The outlet of a water purifier hangs on an arm that swings 85° to each side. Its upright pivot needs a carrier behind the 3 mm plastic front wall, which cannot bear the load itself.
- Datum: the front wall's inner face and the unit's middle.
- Pivot axis: 20 mm behind the wall. Its pin runs in two flanged bushes, 14 mm outside and 9 mm long, pressed in from above and below.
- Two 12 mm bars, 60 mm left and right of the middle, start at the wall and run back level to the frame.
- An 8 mm cross pin in the pivot points straight back at rest and reaches 26 mm from the axis, 8 mm above the carrier. It must be stopped at 85° each way by 8 × 30 mm pins.
- Loads, 181 mm from the axis: 80 N down (14.5 N·m) and 50 N sideways (9 N·m on a stop).
- On the right a level 38 mm cylinder runs back, its axis 82 mm from the middle and 28 mm below the bars' axes.
- 2,000 a year.

The load comes in at one upright bore and leaves through two level ones. A plain bar of aluminium 6061-T6, 144 × 35 × 20 mm, joins them. It is sawn from stock and needs only straight holes, which are drilled, reamed and tapped in a jig.

The 20 mm height takes the two 9 mm bushes with 2 mm between them. The beam is weakest beside their 14 mm bore, where 21 mm of its depth is left. Even the full 14.5 N·m makes only 14,500/1,400 = 10 MPa there.

The stop pins stand 25 mm from the pivot. Two 8 mm pins touch when their axes are 8 mm apart, which is 18.7° at that radius. So the stops sit 103.7° from straight back, and the arm halts at 85°. A shove presses on a stop with 9,050/23.7 = 380 N. The pins sit 18 mm deep in reamed holes to bear that.

The ends reach 6 mm past the bars' bores and stay 1.6 mm clear of the cylinder. Two M4 holes in front fix the beam to the wall.

The model, in build123d:

```python
"""Pivot beam. Behind the front wall; it leads the arm's load into the tie bars, and carries the two stops.

y = 0 is the wall's outer face, 3 in front of the brief's datum; x = 0 is the unit's middle, and z = 0 the table it stands on."""

import math
from build123d import *

Y = Vector(0, 1, 0)
Z = Vector(0, 0, 1)
SIDES = (-1, 1)
M4 = (4, 0.7)
WALL = 3
PIVOT_Y = 23
SWING = 85
BUSH_D = 14
BEAM = (144, 35, 20)
BEAM_Z = 366
STOP_R = 25
STOP_D = 8
TAB_Z = 32
TABS, BARS, BEAM_SCREWS = ([(s * x, z) for s in SIDES] for x, z in ((95.5, TAB_Z), (60, BEAM_Z), (40, BEAM_Z)))


def slope(degrees):
    return math.tan(math.radians(degrees))


def spun(*outline):
    """An outline of (r, z), turned about z."""
    return Solid.revolve(Face(Wire.make_polygon([(r, 0, z) for r, z in outline])), 360, Axis.Z)


def peg(at, way, d, length, draft=0):
    """A round peg or hole, which narrows by its draft."""
    plane = Plane(at, z_dir=way)
    return Solid.make_cone(d / 2, d / 2 - length * slope(draft), length, plane) if draft else Solid.make_cylinder(d / 2, length, plane)


def drilled(at, way, d, depth):
    """A blind hole with its drill's point."""
    return Plane(at, z_dir=way) * spun((0, 0), (d / 2, 0), (d / 2, depth), (0, depth + 0.3 * d))


def tap_drill(thread):
    return round(thread[0] - thread[1], 1)


def threaded(at, way, thread, tapped, depth):
    return drilled(at, way, tap_drill(thread), depth) + peg(at, way, thread[0], tapped)


STOP_HOLE = STOP_D - 0.03
STOP_TURN = SWING + math.degrees(math.asin(STOP_D / STOP_R))
POSTS = [Vector(0, PIVOT_Y, BEAM_Z + BEAM[2] / 2) + Y.rotate(Axis.Z, s * STOP_TURN) * STOP_R for s in SIDES]
BAR_D = 12
BEAM_BORES = [((0, PIVOT_Y, POSTS[0].Z), -Z, BUSH_D, BEAM[2]), *[(at, -Z, STOP_HOLE, BEAM[2]) for at in POSTS],
              *[((x, WALL, z), Y, BAR_D + 0.1, BEAM[1]) for x, z in BARS]]
BEAM_THREADS = [((x, WALL, z), Y, M4, 9, 12) for x, z in BEAM_SCREWS]

with BuildPart() as beam:
    with Locations((0, WALL + BEAM[1] / 2, BEAM_Z)):
        Box(*BEAM)
    add([*(peg(*bore) for bore in BEAM_BORES), *(threaded(*hole) for hole in BEAM_THREADS)], mode=Mode.SUBTRACT)

result = beam.part
```
